- Hangs under a sliding magazine rail and ties it to its guide and its adjusting screw. Each rail has two; only one of them gets the screw's nut.
- Datum: the screw's axis, which is level.
- Guide sleeve: 25.4 outside, parallel to the screw, 50 to one side at the same height. This part holds it fast.
- Bronze nut: body 25.05 diameter and 20 long, flange 32 diameter.
- The rail's underside is a flange 30 wide, 26.4 above both axes, running square to them.
- The rail's weight rests elsewhere. The carrier passes on the screw's push, about 100 N, and keeps the rail from tipping over sideways: the larger of the two shutters, 18.4 kg, hangs from its rail with its middle 215 outside the flange's edge, which makes 39 N m.
- 80 a year.

The screw's 100 N is little. This is a matter of holding two round things square to a rail, and the rail upright. I use a plain block of plate, 104 x 52.4, standing on edge under the rail with its top welded to the flange.

The thickness is 12.7 mm. That gives the nut a seat half its diameter long to press into, and keeps the sleeve square while it is welded. It also fits under the 30 mm flange with room for a fillet on both sides, and this pair of welds keeps the rail upright. If one carrier takes all 39 N m, and only 50 mm of its length above the sleeve is counted, it bends at 39,000 / (50 x 12.7² / 6) = 29 MPa, far below the 235 MPa at which S235 yields. The nut's hole is finished to 25.0 after cutting, so the press is 0.05; the sleeve's is 25.4. Between the holes 24.8 mm of steel remains, and at least 13 mm round them.

All four are alike, and on two the nut's hole stays empty. One laser program for S235 is worth more than a saved hole.

The model, in build123d:

```python
"""Rail carrier. The screw's axis is z; x runs along the rail toward the sleeve, and y points up."""

from build123d import *

CUT = Mode.SUBTRACT
PLATE_13 = 12.7
BAR = 50.8
NUT_D = 25
TABLE_Z = 470
SLEEVE = (25.4, 3)
WEAR_TAPE = 1
RAIL_LOW = TABLE_Z + BAR + WEAR_TAPE
GUIDE_ROD_YS, WIDTH_SCREW_Y = (-750, -330), -800


def block(x0, x1, y0, y1, z0, z1, r=0, plane=Plane.XY, mode=Mode.ADD):
    """A rectangle, with corner radius r, extruded from z0 to z1."""
    with BuildSketch(plane.offset(z0)) as outline:
        with Locations(((x0 + x1) / 2, (y0 + y1) / 2)):
            RectangleRounded(x1 - x0, y1 - y0, r) if r else Rectangle(x1 - x0, y1 - y0)
    extrude(outline.sketch, z1 - z0, dir=plane.z_dir, mode=mode)


def boss(d, z0, z1, spots=((0, 0),), plane=Plane.XY, mode=Mode.ADD):
    with BuildSketch(plane.offset(z0)) as outline:
        with Locations(*spots):
            Circle(d / 2)
    extrude(outline.sketch, z1 - z0, dir=plane.z_dir, mode=mode)


def bore(d, z0, z1, spots=((0, 0),), plane=Plane.XY):
    boss(d, z0, z1, spots, plane, CUT)


TABLE_MID_Z = TABLE_Z + BAR / 2

with BuildPart() as part:
    block(-26, GUIDE_ROD_YS[0] - WIDTH_SCREW_Y + 28, -26, RAIL_LOW - TABLE_MID_Z, -PLATE_13 / 2, PLATE_13 / 2)
    bore(SLEEVE[0], -10, 10, [(GUIDE_ROD_YS[0] - WIDTH_SCREW_Y, 0)])
    bore(NUT_D, -10, 10)

result = part.part
```
